Job: the last link of the middle and ring fingers on a posable display hand, 10,000 a year. Millimetres from the hinge axis; x to the fingertip, y along the hinge, z to the finger's back.

- Reaches x = 30; 15 across, to suit the cup behind it, which clears its ball end by 0.3.
- Turns 0 to 70° on a tongue 3 thick, head radius 6.8, waist radius 4.2. Straight, it stops on the tongue's step at z = −3.3.
- Hinge hardware from −y: bush with a hexagon collar 5.5 × 1.2 against the tongue, spring 4.6 × 3.3, M3 × 10 screw with a 6 mm head. On +y, a threaded insert for a 4 mm hole, 3.5 long, flange 5.5 × 0.6, its face at y = 1.5.
- A nail 16 long and 10.8 wide lies at z = 4.35, ending at x = 30, with a plug 11 × 8.2 × 1.2 deep.
- Carries 50 g; survives 15 N at the tip.
- Metal look, no snags for rings.

The skin must look like unbroken metal, so this is plated ABS with its coring hidden. A pocket opens under the nail and reaches 3.9 mm below the finger's axis; the nail covers it. No core reaches the cheeks beside the slot without breaking the skin. They stay solid, up to 5.9 mm thick, and the gate lies between them so that they pack well.

The slot is 3.2 mm wide. At the skin it ends 7.1 mm ahead of the axis, just past the tongue's 6.8 mm head; inside, it runs on into the pocket. A lug 3 mm high bridges it and meets the tongue's step. At 15 N it takes 15 × 30 / 4.5 = 100 N on about 2.9 × 3 mm, or 12 MPa.

The near cheek has a hexagon hole that keys the bush, and a 6.6 mm bore for the screw's head, which lies below the surface. The insert's flange rests on a step and stands 0.1 mm proud of the slot's wall, so the tongue rubs on brass. The ball end has a flat on its palm side.

The part in CadQuery (millimetres):

```python
"""Finger tip. For the middle and the ring finger."""

import math
import cadquery as cq

DRAFT = 0.75
TONGUE_T = 3
TONGUE_WAIST, TONGUE_BAND = 4.2, 3.3
BUSH_AF = 5.5
BUSH_PLAY = 0.2
FINGER_BORE = 6.6
COLLAR_T = 1.2  # the collar's thickness
SEAT = TONGUE_T / 2  # from the middle of the tongue to the insert's face; a fingertip has no way in for a nut: it takes an insert, whose flange lies on a step and rubs on the tongue
INSERT_HOLE, INSERT_LENGTH, INSERT_FLANGE_D, INSERT_FLANGE_T = 4, 3.5, 5.5, 0.6  # pressed in cold
CHANNEL_PLAY = 0.1
SLOT_PLAY, LEAD_IN, LEAD_ANGLE, SLOT_DRAFT = 0.2, 1.2, 30, 1.5  # the slot's mouth flares inside the cup
LUG_H, LUG_PLAY = 3, 0.3  # the stop of the straight joint bridges the slot
GATE_SINK_D, DRILL_POINT = 2.5, 118  # a link is gated under that lug, and a drill sinks the stub; the slot runs out on the palm side there
FACET_ANGLE, FACET_AT = 30, 0.6  # the flat on the palm side of a ball end, in degrees and radii
CORE_DRAFT = 0.6
CORE_FLOOR = 1.6
TIP_BLUNT, TIP_ROUND, TIP_SECTIONS = 4.6, 0.36, 18  # powers of the tip's outline: how late and how round it closes
TIP_NARROW, TIP_THIN, TIP_RISE = 0.08, 0.28, 0.55  # the pad narrows, thins and rises to the nail's edge, in radii
TIP_D, NAIL_LENGTH, TIP_TAPER = 15, 16, 21  # the tip's diameter, the nail's length, the length over which the pad tapers
NAIL_BED = 0.58
BED_WIDTH = 0.86
BED_ROOT = 0.75
NAIL_GROOVE = 0.3
NAIL_DRAFT = 3
HOLLOW_WIDTH, HOLLOW_FLOOR, HOLLOW_FLOOR_WIDTH = 0.56, -0.52, 0.4  # the tip is cored under its nail, in radii
HOLLOW_BACK = 1.2
HOLLOW_FRONT = 3.6
HOLLOW_FLOOR_FRONT = 9
LENGTH, SLOT, SIDE = 30, 7.1, -1
R = TIP_D / 2


def tan(degrees):
    return math.tan(math.radians(degrees))


def drafted_box(plane, width, height, depth, draft):
    """A block that stands on the plane and narrows by the draft; a negative draft widens it."""
    inset = 2 * depth * tan(draft)
    return cq.Workplane(plane).rect(width, height).workplane(offset=depth).rect(width - inset, height - inset).loft()


def turned(points, plane):
    """The solid that an outline of (radius, height) sweeps round the plane's normal."""
    solid = cq.Workplane("XZ").polyline(points).close().revolve(360, (0, 0, 0), (0, 1, 0))
    return cq.Workplane(obj=solid.val().moved(cq.Location(plane)))


def facing(x, y, z, normal):
    return cq.Plane(origin=(x, y, z), xDir=(0, 1, 0) if normal[0] else (1, 0, 0), normal=normal)


def barrel(length):
    """A round bar along x with a ball end on the pivot."""
    middle = -R * math.sqrt(0.5)
    return (
        cq.Workplane("XZ")
        .moveTo(-R, 0)
        .threePointArc((middle, middle), (0, -R))
        .lineTo(length, -R)
        .lineTo(length, 0)
        .close()
        .revolve(360, (0, 0, 0), (1, 0, 0))
    )


def facet_plane():
    angle = math.radians(FACET_ANGLE)
    normal = cq.Vector(-math.sin(angle), 0, -math.cos(angle))
    return cq.Plane(origin=normal * (FACET_AT * R), xDir=(0, 1, 0), normal=normal)


def lug_start():
    """How far ahead of the pivot the stop lug begins: its corner just clears the tongue's waist."""
    return math.sqrt((TONGUE_WAIST + LUG_PLAY) ** 2 - TONGUE_BAND**2)


def slot_room():
    """The slot: parallel where the tongue rubs, drafted beyond, flared at its mouth, with the stop lug left standing across it."""
    reach, width, flare = TIP_D, TONGUE_T + SLOT_PLAY, LEAD_IN - R
    length, middle = SLOT + reach, (SLOT - reach) / 2
    room = cq.Workplane("XY", origin=(middle, 0, 0)).box(length, width, 2 * TONGUE_BAND)
    for way in (1, -1):
        room = room.union(drafted_box(facing(middle, 0, way * TONGUE_BAND, (0, 0, way)), length, width, R, -SLOT_DRAFT))
    wide = width / 2 + LEAD_IN * tan(LEAD_ANGLE)
    edge = [(flare, width / 2), (flare - LEAD_IN, wide), (-reach, wide)]
    mouth = cq.Workplane("XY").polyline(edge + [(x, -y) for x, y in edge[::-1]]).close().extrude(TONGUE_BAND + R, both=True)
    lug = cq.Workplane("XY", origin=(lug_start(), 0, -TONGUE_BAND - LUG_H)).box(SLOT, 2 * width, LUG_H, centered=(False, True, False))
    return room.union(mouth).cut(lug)


def gate_plane():
    """The middle of the lug's underside, with z toward the palm."""
    return facing((lug_start() + SLOT) / 2, 0, -TONGUE_BAND - LUG_H, (0, 0, -1))


def gate_sink():
    r = GATE_SINK_D / 2
    return turned([(0, -r / tan(DRILL_POINT / 2)), (r, 0), (0, 0)], gate_plane())


def far_hole():
    """Radius and height along the hole in the far cheek, from its floor to the slot: for the screw's point, then for the insert and its flange."""
    floor = R - CORE_FLOOR
    r, flange, step = INSERT_HOLE / 2, (INSERT_FLANGE_D + CHANNEL_PLAY) / 2, SEAT + INSERT_FLANGE_T
    return [(0, -floor), (r - 0.7, -floor), (r, -SEAT - INSERT_LENGTH), (r, -step), (flange, -step), (flange, 0)]


def screw_room():
    """The near cheek's bore leads into the collar's hexagon, and beyond the slot lies the far hole."""
    reach, axis = TIP_D, facing(0, 0, 0, (0, SIDE, 0))
    flats, mouth, far = (BUSH_AF + BUSH_PLAY) / 2, FINGER_BORE / 2, far_hole()
    key = TONGUE_T / 2 + COLLAR_T
    lead = key + mouth - flats + 0.1
    room = turned([*far, (far[-1][0], key), (mouth, lead), (mouth + (reach - lead) * tan(DRAFT), reach), (0, reach)], axis)
    half = flats * tan(30)
    corners = [(flats, -half), (flats, half), (0, 2 * half), (-flats, half), (-flats, -half), (0, -2 * half)]  # corners to back and palm, so that two flats share the load of the stops
    hexagon = cq.Workplane(axis).polyline(corners).close().extrude(lead)
    return room.union(hexagon)


def tip_sections():
    """Place along the tip, half width, height of the middle and half height."""
    rows = []
    for k in range(TIP_SECTIONS + 1):
        share = math.sin(math.radians(89 * k / TIP_SECTIONS))
        size = R * (1 - share**TIP_BLUNT) ** TIP_ROUND
        rows.append((LENGTH - (1 - share) * TIP_TAPER, size * (1 - TIP_NARROW * share**2), R * TIP_RISE * share**2.4, size * (1 - TIP_THIN * share**2)))
    return rows


def tip_outside():
    root = LENGTH - NAIL_LENGTH - NAIL_GROOVE
    circle = cq.Wire.makeCircle(1, cq.Vector(0, 0, 0), cq.Vector(0, 0, 1))
    sections = []
    for x, width, middle, height in tip_sections():
        oval = circle.transformGeometry(cq.Matrix([[height, 0, 0, 0], [0, width, 0, 0], [0, 0, 1, 0]]))
        sections.append(oval.moved(cq.Location(cq.Plane(origin=(x, 0, middle), xDir=(0, 0, -1), normal=(1, 0, 0)))))
    pad = cq.Workplane(obj=cq.Solid.makeLoft(sections))
    facet = cq.Workplane(facet_plane()).rect(2 * TIP_D, 2 * TIP_D).extrude(TIP_D)
    bed = (  # the nail's bed
        cq.Workplane("XY", origin=(root + BED_ROOT * R, 0, NAIL_BED * R))
        .moveTo(0, BED_WIDTH * R)
        .ellipseArc(BED_WIDTH * R, BED_ROOT * R, 0, 180, rotation_angle=90)
        .lineTo(NAIL_LENGTH, -BED_WIDTH * R)
        .lineTo(NAIL_LENGTH, BED_WIDTH * R)
        .close()
        .extrude(R)
    )
    return pad.union(barrel(LENGTH - TIP_TAPER)).cut(facet).cut(bed)


def pocket_section(down):
    """The outline of the pocket under a nail, so far below its bed."""
    share = down / ((NAIL_BED - HOLLOW_FLOOR) * R)
    back = -NAIL_LENGTH + HOLLOW_BACK + down * tan(NAIL_DRAFT)
    front = -HOLLOW_FRONT - share * (HOLLOW_FLOOR_FRONT - HOLLOW_FRONT)
    width = 2 * R * (HOLLOW_WIDTH + share * (HOLLOW_FLOOR_WIDTH - HOLLOW_WIDTH))
    section = cq.Sketch().rect(front - back, width).vertices().fillet(0.35 * min(width, front - back)).reset()
    return section.moved(cq.Location(cq.Vector((back + front) / 2, 0, NAIL_BED * R - down)))


def pocket_room():
    """The pocket under a nail, with the fingertip on the origin."""
    depth = (NAIL_BED - HOLLOW_FLOOR) * R
    return cq.Workplane("XY").placeSketch(pocket_section(0), pocket_section(depth)).loft()


def blade_room():
    """The slot's band runs on under the skin into the nail's pocket, so that no lump is left between them."""
    return drafted_box(facing(SLOT, 0, 0, (1, 0, 0)), TONGUE_T + SLOT_PLAY, 2 * TONGUE_BAND, LENGTH - SLOT - NAIL_LENGTH + HOLLOW_BACK + 2, CORE_DRAFT)


def tip():
    """Its cheeks stay solid, since a core would have to break their skin; the gate lies between them and packs them."""
    return (
        tip_outside()
        .cut(pocket_room().translate((LENGTH, 0, 0)))
        .cut(blade_room())
        .cut(slot_room())
        .cut(screw_room())
        .cut(gate_sink())
    )


result = tip()
```
